This pin carries the folding arm of a drone and also clamps the joint, so that friction holds the arm wherever it is left.

Measured along the axis from the near bush's outer face:
- Two flanged bushes, bore 5 mm, fill the first 18 mm.
- The far cheek follows, 18 to 23 mm, bore 5. Outside it sit three conical washers (bore 4.3, 3.5 mm high together) and an M4 lock nut, 5 mm high.
- On the other side the near cheek has an 8 mm bore and ends 5 mm out. Its outer face carries a ledge 5.1 mm from the pin's axis.
- The nut's pull, 1.8 kN, must reach the near bush and not the near cheek.
- The arm adds 430 N across the pin.
- It goes in from one side and must not turn while the nut is set.
- Rain and road dust; 400 a year.

To press on the near bush and not on its cheek, the pin needs a shoulder inside the cheek's bore. So it has two ground diameters: a 4.96 mm journal through the bushes and far cheek, and a 7.96 mm step that bears on the bush's flange. The head's underside sits 5.3 mm out, 0.3 clear of the cheek, and never takes the clamping force.

The M4 thread begins 22 mm from the step, inside the far cheek, so the nut can always draw the washers down. It runs to 32.5 mm, about 1 mm past the nut. At 1.8 kN the thread carries about 205 MPa; the arm's 430 N adds only 11 MPa of shear in the journal.

Stainless 420, hardened to 42 HRC, resists both rust and wear. The pin is turned, threaded and parted off, then ground after hardening. The 13 mm head has two flats, 10 mm apart; one lies under the ledge and stops it turning.

CAD program (CadQuery, mm):

```python
"""Hinge pin. Slides in from one side. Its lock nut and spring washers draw the step onto one bush, and the other bush onto the far cheek:
1.8 kN on two faces of 3.5 mm radius hold 2.5 N m, more than the 1.7 N m of a folded arm that lies on its side."""

import cadquery as cq

LEAD = 0.5  # lead-in chamfer
FORK_W = 18
FORK_PLAY = 0.3
CHEEK_Y = 14
PIN_D, PIN_STEP, PIN_PLAY, PIN_THREAD, PIN_JOURNAL, PIN_L, PIN_HEAD, PIN_FLATS, PIN_HEAD_T = 5, 8, 0.04, 4, 22, 32.5, 13, 10, 2
PIN_NECK = CHEEK_Y - FORK_W / 2 + FORK_PLAY  # the head stays clear of its cheek


def section(points):
    """A half section (radius, z), to be revolved about Z."""
    return cq.Workplane("XZ").polyline(points).close()


def pin_profile():
    """From the thread's tip to the underside of the head; z = 0 is the step that bears on a bush."""
    thread, journal, step = PIN_THREAD / 2, (PIN_D - PIN_PLAY) / 2, (PIN_STEP - PIN_PLAY) / 2
    return [(thread - LEAD, -PIN_L), (thread, LEAD - PIN_L), (thread, -PIN_JOURNAL), (journal, LEAD - PIN_JOURNAL), (journal, 0),
            (step - 0.2, 0), (step, 0.2), (step, PIN_NECK), (PIN_HEAD / 2, PIN_NECK)]


top = PIN_NECK + PIN_HEAD_T
pin = (
    section([(0, -PIN_L), *pin_profile(), (PIN_HEAD / 2, top), (0, top)])
    .revolve(360, (0, 0, 0), (0, 1, 0))
    .intersect(cq.Workplane("XY").box(2 * PIN_HEAD, PIN_FLATS, 3 * PIN_L))
)

result = pin
```
